Inside an outdoor robot, an upper floor carries the electronics and steadies the plastic shell. Datum: axle centre; x left, y aft, mm.

- Rests on four posts, 25 square, M8, at (±139,−62) and (±139,205); a camera tower stands on it right above them
- Electronics tray: 2 kg, tripled by shocks, on M4 rubber mounts at (±95,−93) and (±95,203)
- Radio receiver: M4 at (−159,−85) and (−129,−85)
- Shell: inner faces at x=±180.5, with rubber pads in a 5 mm gap; M5 screws enter sideways at y=−15 and 205, 17 mm below the deck's top
- Keep clear: a fan at x above 152, y=−111 to −25; a speaker holder at x below −170, y=29 to 161
- Cables rise through the middle
- 100 a year

The shell's screws enter from the side, so the deck needs upright faces as well as a floor. One 3 mm sheet of 5052, laser-cut and bent down along both sides, gives both.

The flanges are 34 mm deep, which puts the M5 clinch nuts at mid-height, and they stiffen the sheet lengthwise where they are not cut away. Their outer faces are 351 mm apart, 5 mm inside the shell on each side. The tower's load passes straight through the sheet into the posts, so the deck itself bends only under the tray and the receiver.

The left front corner is cut back to x=150 for the fan, and the right edge to x=−164 for the speaker holder. A 150 × 230 mm opening with 20 mm corners lets the looms rise. Clinch nuts hold the tray's mounts, as no one can reach a loose nut underneath once the deck is in.

CAD program (FreeCAD, mm):

```python
"""Deck. X and Y run from the axle's centre, but Z runs up from the ground, 115 below it."""

import FreeCAD as App
import Part
from FreeCAD import Vector

CLEAR = {2.5: 2.9, 3: 3.4, 4: 4.5, 5: 5.5, 6: 6.6, 8: 9}
CLINCH = {3: (4.2, 6.3, 1.5), 4: (5.4, 7.9, 2), 5: (6.4, 8.7, 2)}  # hole, body, height
SPEAKER_AT = (95, 350)
FAN_AT = (-68, 310)
SPEAKER_HOLDER_W = 132
DUCT_WALL = 3
FILTER_D = 80
DECK_SCREWS = [(-15, 279), (205, 279)]
POST_X = 139
POST_Y = (-62, 205)
DECK_HALF = 175.5
DECK_Y = (-110, 219)
DECK_Z = (293, 296)
TOWER_FOOT_HALF = 150
BOX_Y = 55
BOX_MOUNTS = (190, 296)
RECEIVER_AT, RECEIVER_HOLES = (-144, -93), 30


def corners(width, length, about=(0, 0)):
    return [(about[0] + u * width / 2, about[1] + v * length / 2) for u in (-1, 1) for v in (-1, 1)]


def mirrored(points):
    return [(side * u, v) for u, v in points for side in (-1, 1)]


def span(size, middle=0):
    return (middle - size / 2, middle + size / 2)


def box(x, y, z):
    return Part.makeBox(x[1] - x[0], y[1] - y[0], z[1] - z[0], Vector(x[0], y[0], z[0]))


def block(x, y, z, r):
    """A box with rounded upright edges."""
    shape = box(x, y, z)
    middle = (z[0] + z[1]) / 2
    return shape.makeFillet(r, [e for e in shape.Edges if abs(e.CenterOfMass.z - middle) < 0.01])


def hump(half, z, r):
    """A box as long as the deck, with its two long upper edges rounded."""
    shape = box((-half, half), DECK_Y, z)
    edges = [
        e for e in shape.Edges
        if abs(e.CenterOfMass.z - z[1]) < 0.01 and abs(abs(e.CenterOfMass.x) - half) < 0.01
    ]
    return shape.makeFillet(r, edges)


def holes(d, between, at):
    return [Part.makeCylinder(d / 2, between[1] - between[0], Vector(x, y, between[0])) for x, y in at]


def side_holes(d, between, at):
    return [
        Part.makeCylinder(d / 2, between[1] - between[0], Vector(between[0], y, z), Vector(1, 0, 0))
        for y, z in at
    ]


POSTS = mirrored([(POST_X, y) for y in POST_Y])
MOUNTS = corners(*BOX_MOUNTS, (0, BOX_Y))
RECEIVER_SCREWS = [(x, RECEIVER_AT[1] + 8) for x in span(RECEIVER_HOLES, RECEIVER_AT[0])]

x, (bottom, top) = DECK_HALF, DECK_Z
thickness = top - bottom
part = hump(x, (top - 34, top), 2 * thickness).cut(hump(x - thickness, (top - 34, bottom), thickness))

cuts = [
    block((TOWER_FOOT_HALF, 200), (-200, FAN_AT[0] + FILTER_D / 2 + DUCT_WALL + 2), (0, top), 4),  # the fan passes here
    block((-200, -164), span(SPEAKER_HOLDER_W + 8, SPEAKER_AT[0]), (0, top), 4),  # and the speaker holder here
]
cuts += holes(CLEAR[8], DECK_Z, POSTS)
cuts += holes(CLINCH[4][0], DECK_Z, MOUNTS)
cuts += holes(CLEAR[4], DECK_Z, RECEIVER_SCREWS)
cuts += side_holes(CLINCH[5][0], span(400), DECK_SCREWS)
cuts.append(block(span(150), span(230, BOX_Y), DECK_Z, 20))
for tool in cuts:
    part = part.cut(tool)

result = part.removeSplitter()
Part.show(result)
```
